The mast of a welding cart stands on a hollow sheet-metal plinth, and six M10 bolts come up through the deck into a threaded plate at its top. The plate's underside is 48 mm above the deck, with nothing solid between. We need a support at each bolt, 1,200 a year, so that the bolts can be tightened to 25 kN without pulling the plate down. The deck has a 12 mm hole at each bolt. Measured from the bolt's axis, the nearest wall and the nearest cable hole both begin 29 mm away. It is dry inside, and the support stays with the mast when that is taken off.

The part only has to be stiff in compression and square at its ends, so a length of thick tube is enough. I take S235, 22 mm outside with a 5 mm wall, sawn to 48 mm. It is welded under the plate and powder coated with the mast.

The section is 0.785 x (22² - 12²) = 267 mm². At 25 kN that gives 94 MPa, against a yield of 235.

The 12 mm bore matches the deck's hole and leaves the bolt 1 mm all round, which takes up the shift from welding. At 22 mm across, the pillar stays 18 mm clear of walls and cable holes, enough to weld round its top. What matters is that all six are equally long, so they are cut to one stop.

The part in CadQuery (millimetres):

```python
"""Plinth pillar. Stands round each mast bolt, so that it clamps through solid metal."""

import cadquery as cq

DECK = 1170
MAST_FOOT = 1230
PLINTH_T = 12
PILLAR_D, PILLAR_WALL = 22, 5

SKIRT_HEIGHT = MAST_FOOT - PLINTH_T - DECK

result = (
    cq.Workplane("XY")
    .circle(PILLAR_D / 2)
    .circle(PILLAR_D / 2 - PILLAR_WALL)
    .extrude(SKIRT_HEIGHT)
)
```
